A depth camera has to look down beside a sweeping vehicle from high on its plastic hood. This part houses it on the left side.

Distances are from the vehicle's centre plane and the floor:
- The hood's side leans in, from 461 mm out at a height of 1,054 mm to 440 mm out at 1,149 mm.
- It has two M4 rubber nuts at a height of 1,080 mm, 112 mm apart along the vehicle.
- The camera is 90 × 22 × 16 mm, and its lenses span 71 mm. It looks outward and 37° down, midway between the nuts, and is bonded in from behind.
- Nothing may stand further out than 500 mm.
- Full sun and rain, 0 to 35 °C; colour matched to the hood.
- 300 a year.

Sun and a matched colour point to ASA, moulded in colour. The part is small, so a simple two-part tool is reasonable for 300 a year, provided it needs no slides.

The tool therefore opens straight out from the hood. The shell has 3 mm walls with 1.5 mm inside corners, 0.75 mm at the roots of the wells, and its rear edge follows the hood's surface. Its front face slopes 37° for the camera and reaches 492 mm out. The 80 × 16 mm window clears the 71 mm of lenses and is cut square to the sloping face, not along the tool's opening direction. A cut that way would open 20 mm along the slope and come out 2.25 mm low at the back of the wall, so its lower edge would lie 12.25 mm from the middle of a camera centred on the face, whose body ends at 11 mm. A slit of about 1.25 mm would let rain in, and the camera would have nothing to bond to there. The square cut leaves 3 mm for the bond above and below. It still needs no slide: on this slope the tool's inner half forms the window's upper edge, and the outer half its lower one.

Two sunk wells take the M4 screws, with 4.5 mm holes. Behind each seat a sleeve runs back to the hood, so that tightening doesn't bend the shell. At 112 mm spacing the wells leave room for the 90 mm camera between them. Wells have 1° of draft and screw holes half a degree.

CAD program (CadQuery, mm):

```python
"""Left pod, in its place on the vehicle: x to the left from the centre plane, y to the rear from the rear axle, z up from the floor."""

import math
import cadquery as cq

HALF = 461
SHOULDER_ROWS = [(-1100, 890), (-796, 1071), (-541, 1137), (-223, 1147), (150, 1120), (456, 1065)]  # y, z
SHOULDER_X, SHOULDER_DROP = 440, 95
SIDES = (1, -1)


def through(rows, column=1):
    """The smooth curve through a table's rows, as a function of its first column."""
    return lambda t: sum(a[column] * math.prod((t - b[0]) / (a[0] - b[0]) for b in rows if b is not a) for a in rows)


def steps(a, b, n):
    return [a + (b - a) * k / (n - 1) for k in range(n)]


def beside_hood():
    """The space to the left of the hood's leaning flank."""
    shoulder = through(SHOULDER_ROWS)
    sections = []
    for y in steps(-1160, 540, 12):
        low, high = [(SHOULDER_X + (HALF - SHOULDER_X) * (shoulder(y) - z) / SHOULDER_DROP, y, z) for z in (700, 1300)]
        sections.append(cq.Wire.makePolygon([low, high, (700, y, 1300), (700, y, 700)], close=True))
    return cq.Workplane(obj=cq.Solid.makeLoft(sections))


SIDE_POD_Y, SIDE_POD_LIP, SIDE_POD_HEEL = (-388, -252), (493, 1092), (466, 1056)
X = cq.Vector(1, 0, 0)
POD_MID = cq.Vector((SIDE_POD_LIP[0] + SIDE_POD_HEEL[0]) / 2, sum(SIDE_POD_Y) / 2, (SIDE_POD_LIP[1] + SIDE_POD_HEEL[1]) / 2)
POD_FACE = cq.Vector(SIDE_POD_LIP[1] - SIDE_POD_HEEL[1], 0, SIDE_POD_HEEL[0] - SIDE_POD_LIP[0]).normalized()  # the way the camera looks, square to the sloping face
POD_SCREWS = [cq.Vector(HALF + 2, POD_MID.y + s * 56, 1080) for s in SIDES]
POD_T, WINDOW = 3, (80, 16)  # wall of the mouldings; a camera's window
POD_R = POD_T / 2  # radius of their inside corners; the wells' roots have half of it
SIDE_POD = [(415, 1146), (448, 1139, 12), (*SIDE_POD_LIP, 4), (*SIDE_POD_HEEL, 4), (415, 1050)]  # x, z, corner radius


def cone(d, at, along, length, draft=1):
    """It narrows from d along its way; a negative draft widens it."""
    return cq.Solid.makeCone(d / 2, d / 2 - length * math.tan(math.radians(draft)), length, at, along)


def sunk(profile, w):
    return profile.offset2D(-w) if w else profile


def side_pod_form(w):
    """The pod's outer form, sunk by w; its corners stay rounder than the fillets that run along them."""
    y0, y1 = SIDE_POD_Y
    profile = cq.Workplane("XZ", origin=(0, y1 + 30, 0)).polyline([p[:2] for p in SIDE_POD]).close()
    body = sunk(profile, w).extrude(y1 - y0 + 60)
    for u, v, *radius in SIDE_POD:
        for r in radius:
            corner = cq.selectors.NearestToPointSelector((u, POD_MID.y, v))
            body = body.edges(corner).fillet(max(r, w + POD_R + 0.5) - w)
    plan = (
        cq.Workplane("XY", origin=(0, 0, 1000))
        .polyline([(410, y0 - 22), (500, y0 + 4), (500, y1 - 4), (410, y1 + 22)])
        .close()
    )
    return body.intersect(sunk(plan, w).extrude(200))


def pod_core(w):
    """A pod's form and the wells of its screws, sunk by w."""
    core = side_pod_form(w)
    for at in POD_SCREWS:
        core = core.cut(cone(11.5 + 2 * w, at - X * w, X, 60, -1))
    return core


def is_root(edge):
    """The rim of a well in the sloping wall, or the foot of a screw's sleeve on the well's floor."""
    if not edge.IsClosed():
        return False
    x = edge.Center().x
    return x > HALF + 9 or (x > HALF - 6 and edge.radius() < 6)


def pod_room():
    """The room inside a pod, rounded along its walls and round the roots of its wells."""
    walls = side_pod_form(POD_T).edges("(not |Y) or <X").fillet(POD_R)
    wells = pod_core(POD_T)
    for at in POD_SCREWS:
        wells = wells.cut(cone(11, at, X * -1, 40))
    wells = wells.edges().filter(is_root).fillet(POD_R / 2)
    return walls.intersect(wells)


def make_left_pod():
    """A shell that is moulded along x and stands on the hood, with a window cut square to its face and sunk screw seats."""
    window = (
        cq.Workplane(cq.Plane(origin=POD_MID, xDir=(0, 1, 0), normal=POD_FACE))
        .placeSketch(cq.Sketch().rect(*WINDOW).vertices().fillet(6))
        .extrude(10, both=True)
    )
    pod = pod_core(0).cut(pod_room()).intersect(beside_hood()).cut(window)
    for at in POD_SCREWS:
        pod = pod.cut(cone(4.5, at + X, X * -1, 40, -0.5))
    return pod


result = make_left_pod()
```
